Between pod and boom, a drone's wing needs a rib that keeps its two 1.2 mm shells apart and passes their air load, about 65 N at 3.8 g, to two spars. Measured aft (y) from the aircraft's nose and up (z) from the chord plane, the section here runs from y = 574 to 900 and reaches about 40 above and 9 below. The spars are tubes of 25 mm at (715, 10.5) and 14 mm at (800, 8). The rib also holds a cable junction block, 44 wide and 16 high, centred at (760, 11). Tape on the nose seam takes up the first 10 mm inside the leading edge. Two per aircraft make 400 a year.

The load is small: 65 N on a 25 mm tube through 3 mm of wood is 65 / 75 = 0.9 MPa. Laser-cut 3 mm birch plywood, varnished, is ample, and its edge gives the shells a bonding face.

The rib starts at y = 586, behind the seam tape, and ends at 878, where the section gets thin. Its outline leaves 0.15 mm for adhesive under each shell.

The spar holes are 0.2 mm over the tubes, so the rib threads on and is then bonded. The junction block sits in a 44.2 x 16.2 mm window between them, which leaves about 10 mm of wood to either spar hole.

Ahead of the main spar nothing needs the middle of the plate. A window from y = 615 to 692 lightens it and leaves a rim of at least 6 mm along both shells, with 6 mm corner radii.

The part in OpenSCAD (millimetres):

```openscad
// Centre rib, drawn flat: x is the brief's y (aft from the nose), y is its z (up from the chord plane), and the thickness runs along z.

$fn = 96;

HANDS = [1, -1];  // upper side, lower side
TRAILING = 900;
BOND = 0.15;
PLY = 3;
SHELL = 1.2;
POD_ROWS = [
    [0, 0, 1040, 78, 82, 1], [26, 18, 1020, 78, 82, 1], [55, 80, 972, 77, 81, 1], [81, 168, 938, 73, 76, 1],
    [102, 262, 920, 69, 65, 0.95], [117, 345, 912, 65, 52, 0.85], [129, 418, 908, 61, 39, 0.7], [141, 478, 905, 57, 28, 0.5],
    [158, 526, 903, 51, 19, 0.3], [188, 560, 901, 44, 12, 0.12], [236, 576, 900, 39, 9, 0], [298, 580, 900, 35, 9, 0],
    [355, 580, 900, 33, 9, 0], for (x = [410, 455, 490, 515, 535, 545]) [x, 580, 900, 32, 9, 0]];
STATIONS = [for (k = [0:21]) pow(sin(4 * k) / sin(84), 2)];  // close at the nose
TAB_PLAY = 0.2;
CENTRE_RIB_X = 228;
MAIN_SPAR = [715, 10.5, 25, 1.5];
REAR_SPAR = [800, 8, 14, 1];
PLUG_AT = [760, 11];
JUNCTION = [16, 44, 16];
FRONT = 586;
REAR = TRAILING - 22;
eps = 0.01;

// Height of the NACA 4412 section at the share t of its chord, as a share of its greatest on that side.
function naca(t, side) =
    let (thick = 0.6 * (0.2969 * sqrt(t) - 0.126 * t - 0.3516 * pow(t, 2) + 0.2843 * pow(t, 3) - 0.1036 * pow(t, 4)),
         camber = t < 0.4 ? 0.25 * (0.8 * t - t * t) : (0.2 + 0.8 * t - t * t) / 9)
    (thick + side * camber) / (side > 0 ? 0.099 : 0.029);

// A point of a row's section; edge is half the thickness of the trailing edge.
function row_point(row, u, side, edge) =
    let (t = min(max(u, 0), 1),
         nose = row[1], tail = row[2], share = row[5],
         rise = min(pow(t / 0.44, 0.5) * pow((1.004 - t) / 0.564, 0.64), 1),
         oval = 1 - pow(1 - rise, side > 0 ? 1.15 : 1.35),
         height = (side > 0 ? row[3] : row[4]) * (share * oval + (1 - share) * naca(t, side)))
    [row[0], nose + t * (tail - nose), side * (height + edge * pow(t, 4))];

function unit(v) = v / norm(v);

// The points of row k, moved inward by wall.
function row_line(rows, k, side, edge, wall) = [
    for (t = STATIONS)
        let (across = k > 0 && k < len(rows) - 1
                 ? row_point(rows[k + 1], t, side, edge) - row_point(rows[k - 1], t, side, edge)
                 : [1, 0, 0],
             along = t > 0
                 ? row_point(rows[k], t + 1e-4, side, edge) - row_point(rows[k], t - 1e-4, side, edge)
                 : [0, 0, side],
             inward = t == 1
                 ? unit([across[1], -across[0], 0]) + [0, 0, -side]
                 : unit(cross(along, across)) * side)
        row_point(rows[k], t, side, edge) + inward * wall
];

// Cubic splines, held as [parameters, points, tangents].
function end_tangent(v0, v1, v2, p0, p1, p2) =
    let (a = (p1 - p0) / (v1 - v0), b = (p2 - p1) / (v2 - v1))
    a + (a - b) * (v1 - v0) / (v2 - v0);

function tangents(v, p, last, i, c, b) =
    i == len(v) - 2 ? [b - c * last, last] :
    let (j = i + 1,
         g = v[j] - v[i],
         h = v[j + 1] - v[j],
         pivot = 2 * (g + h) - h * c,
         r = 3 * (h * (p[j] - p[i]) / g + g * (p[j + 1] - p[j]) / h),
         rest = tangents(v, p, last, j, g / pivot, (r - h * b) / pivot))
    concat([b - c * rest[0]], rest);

function spline(v, p) =
    let (n = len(v) - 1,
         first = end_tangent(v[0], v[1], v[2], p[0], p[1], p[2]),
         last = end_tangent(v[n], v[n - 1], v[n - 2], p[n], p[n - 1], p[n - 2]))
    [v, p, tangents(v, p, last, 0, 0, first)];

// The point at s, which counts the spline's points from 0.
function spline_at(curve, s) =
    let (i = max(0, min(floor(s), len(curve[0]) - 2)),
         f = s - i,
         h = curve[0][i + 1] - curve[0][i])
    curve[1][i] * (1 + 2 * f) * (1 - f) * (1 - f)
    + curve[1][i + 1] * f * f * (3 - 2 * f)
    + curve[2][i] * h * f * (1 - f) * (1 - f)
    - curve[2][i + 1] * h * f * f * (1 - f);

// Where a spline that rises along an axis reaches a value.
function find(curve, axis, value, low, high, turns = 36) =
    let (mid = (low + high) / 2)
    turns == 0 ? mid :
    spline_at(curve, mid)[axis] < value
        ? find(curve, axis, value, mid, high, turns - 1)
        : find(curve, axis, value, low, mid, turns - 1);

// Running distance from section to section.
function distances(sections, i = 0, sum = 0) =
    i == len(sections) - 1 ? [sum] :
    let (step = norm([for (k = [0:len(STATIONS) - 1]) norm(sections[i + 1][k] - sections[i][k])]))
    concat([sum], distances(sections, i + 1, sum + step));

// The lengthwise splines of one half of the pod, one for each station.
function half_body(rows, side, edge, wall) =
    let (sections = [for (k = [0:len(rows) - 1]) row_line(rows, k, side, edge, wall)],
         v = distances(sections))
    [for (k = [0:len(STATIONS) - 1]) spline(v, [for (section = sections) section[k]])];

// The curve in which a half body meets the plane at x.
function cut(body, x) =
    spline([for (k = [0:len(body) - 1]) k],
           [for (line = body) spline_at(line, find(line, 0, x, 0, len(line[0]) - 1))]);

pod_rows = [
    for (i = [len(POD_ROWS) - 1:-1:1])
        let (r = POD_ROWS[i]) [-r[0], r[1], r[2], r[3], r[4], r[5]],
    each POD_ROWS
];

// For each side, the skin's inner curves at the two faces of the rib.
skin = [
    for (side = HANDS)
        let (body = half_body(pod_rows, side, SHELL + 0.5, SHELL))
        [cut(body, CENTRE_RIB_X), cut(body, CENTRE_RIB_X + PLY)]
];

// The height to which the rib may reach at y and leave its bond line.
function height(side, y) =
    let (curves = skin[side > 0 ? 0 : 1],
         at = [for (c = curves) find(c, 1, y, 0, len(STATIONS) - 1)],
         z = [for (i = [0, 1]) spline_at(curves[i], at[i])[2]],
         slope_x = (z[1] - z[0]) / PLY,
         reach = [
             for (i = [0, 1])
                 let (d = spline_at(curves[i], at[i] + 0.01) - spline_at(curves[i], at[i] - 0.01))
                 side * z[i] - BOND * norm([1, slope_x, d[2] / d[1]])
         ])
    side * min(reach);

// A plate that fills the body: curves above and below, with blunt ends.
module rib_outline(front, rear) {
    steps = [for (k = [0:72]) front + (rear - front) * pow(sin(1.25 * k), 2)];
    polygon([
        for (y = steps) [y, height(1, y)],
        for (i = [len(steps) - 1:-1:0]) [steps[i], height(-1, steps[i])]
    ]);
}

// A window between two stations, a margin inside the outline.
module lightening(front, rear, margin, radius) {
    offset(r = radius) offset(delta = -radius)
        polygon([
            [front, height(-1, front) + margin],
            [rear, height(-1, rear) + margin],
            [rear, height(1, rear) - margin],
            [front, height(1, front) - margin]
        ]);
}

module spar_holes(spars) {
    for (spar = spars)
        translate([spar[0], spar[1]])
            circle(spar[2] / 2 + 0.1);
}

difference() {
    linear_extrude(PLY)
        rib_outline(FRONT, REAR);
    translate([0, 0, -eps])
        linear_extrude(PLY + 2 * eps) {
            spar_holes([MAIN_SPAR, REAR_SPAR]);
            lightening(615, 692, 6, 6);
            translate(PLUG_AT)
                square([JUNCTION[1] + TAB_PLAY, JUNCTION[2] + TAB_PLAY], center = true);
        }
}
```
